Two identical halves close round a coil to make each of the five inductors in a solar inverter, so 1,000,000 halves are needed a year. Three inductors have 67 turns, carry 16.9 A (23.9 A at the crest) with 20 kHz ripple, and should give about 1 mH unloaded without collapsing at the crest; the other two have 64 turns and carry 11 A. Measured from the coil's centre, the former has a bore of 13.4 x 32.4 mm, is 41.6 mm long and reaches 20.8 mm to the two sides where the core closes round it, and the whole pair must fit a basket 55.2 mm square inside.

At the crest the coil drives 67 x 23.9 = 1,600 ampere turns. Ferrite saturates near 0.4 T and would need a large air gap. I use pressed FeSiAl powder of permeability 60: its gap is spread between the grains, so inductance falls gradually with current.

Each half is an E, 55 x 27.5 mm and 32 mm thick. The middle leg is 13 mm wide, which gives 13 x 32 = 416 mm² and 0.2 mm of play a side in the former. Over a path of about 133.4 mm that makes 1.257e-6 x 60 x 416e-6 / 0.1334 = 235 nH a turn squared, or 1.06 mH with 67 turns. The grade I count on keeps half of its permeability at 1,450 ampere turns, which leaves about 0.48 mH at the crest. Ordinary sendust of permeability 60 keeps half only up to about 1,000 and would leave about 0.3 mH, so the order must name the bias curve too: at least half of the permeability at 10,900 A/m.

The outer legs and the back are 6.5 mm, half of the middle leg, because each carries half the flux. The pair's window is 42 mm long and wide, so the former has 0.2 mm all round.

The outline is constant through the thickness, so the powder is pressed straight along it, then annealed. Paint covers all but the pole faces, which must meet without a gap.

The part in FreeCAD (millimetres):

```python
"""Core half. Low-loss FeSiAl powder (sendust), permeability 60: 235 nH a turn squared, and half of that at 1450 ampere turns.

The pole faces lie at x = 0, and the coil's axis runs along x. The coil's centre is at (0, 0, 16), in the middle of the thickness.
"""

import FreeCAD as App
import Part
from FreeCAD import Vector

CORE = 55
CORE_T = 32
CORE_LEG = 13
CORE_WINDOW = 42

core = Part.makeBox(CORE / 2, CORE, CORE_T, Vector(0, -CORE / 2, 0))
window = Part.makeBox(CORE_WINDOW, CORE_WINDOW, CORE_T, Vector(-CORE_WINDOW / 2, -CORE_WINDOW / 2, 0))
leg = Part.makeBox(CORE / 2, CORE_LEG, CORE_T, Vector(0, -CORE_LEG / 2, 0))
core = core.cut(window).fuse(leg).removeSplitter()

result = core
Part.show(result)
```
